The lifting door of a ride pod hangs on lugs, each fixed to the face of one curved aluminium rib. Alone, that rib would twist, so a link must pass the load to the next rib. Seen along the door's hinge, both ribs are 10 mm thick and point at the pod's axis, with 14° between their middle planes. Near the lugs their bare faces run from 554 to about 605 mm from that axis, and the outer skin lies just beyond. The lugs are 10 mm thick, and the link stands in line with one. If someone hauls on the open door with 200 N near its lower edge, 1 m from the hinge, each of two lugs passes on 100 N m. The ribs are welded assemblies. Door and pod use two links each: 48 a year.

The link should carry on the line of the lug, so I make it from the same thickness: 10 mm plate in 6061-T6, which welds to the aluminium ribs. Laser cutting gives the slanted ends without any further work.

Those ends follow the rib faces, so the piece is a trapezium, about 127 mm long on the inner side and 137 mm on the outer. Both ends then lie flat against the ribs and weld along their full height.

It reaches from 560 to 604 mm, measured along each rib, and so uses nearly all of the bare face. The outer edge is straight between the ribs, so it stays inside the curved skin.

With about 44 mm of depth the section has 10 × 44² / 6 = 3,200 mm³. 100 N m then gives 31 MPa, which is low enough for aluminium softened by welding.

The part in build123d (millimetres):

```python
"""Rib bridge."""

import math
from functools import cache
from build123d import *

HOOD_RIB_A = (109, 123)
RIB_T = 10
LUG_ROOT = (560, 604)  # radii between which lugs and bridges meet a rib
SIDES = (1, -1)


def sin(a):
    return math.sin(math.radians(a))


def cos(a):
    return math.cos(math.radians(a))


def polar(r, a, aside=0):
    return r * cos(a) - aside * sin(a), r * sin(a) + aside * cos(a)


def rounded(points, radii):
    """A polygon whose corners have these radii: one for all, or one for each."""
    radii = radii if isinstance(radii, list) else [radii] * len(points)
    if sum(a[0] * b[1] - b[0] * a[1] for a, b in zip(points, points[1:] + points[:1])) < 0:
        points, radii = points[::-1], radii[::-1]
    with BuildSketch() as sketch:
        Polygon(*points, align=None)
        for point, radius in zip(points, radii):
            if radius:
                fillet(sketch.vertices().sort_by_distance((*point, 0))[0], radius)
    return sketch.sketch


@cache
def make_rib_bridge():
    half = (HOOD_RIB_A[1] - HOOD_RIB_A[0]) / 2
    with BuildPart() as bridge:  # behind each lug, it hands the hinge's moment on to the second rib
        extrude(rounded([polar(r, 90 + s * half, -s * RIB_T / 2) for s in SIDES for r in LUG_ROOT[::s]], 0), RIB_T / 2, both=True)
    return bridge.part


result = make_rib_bridge()
```
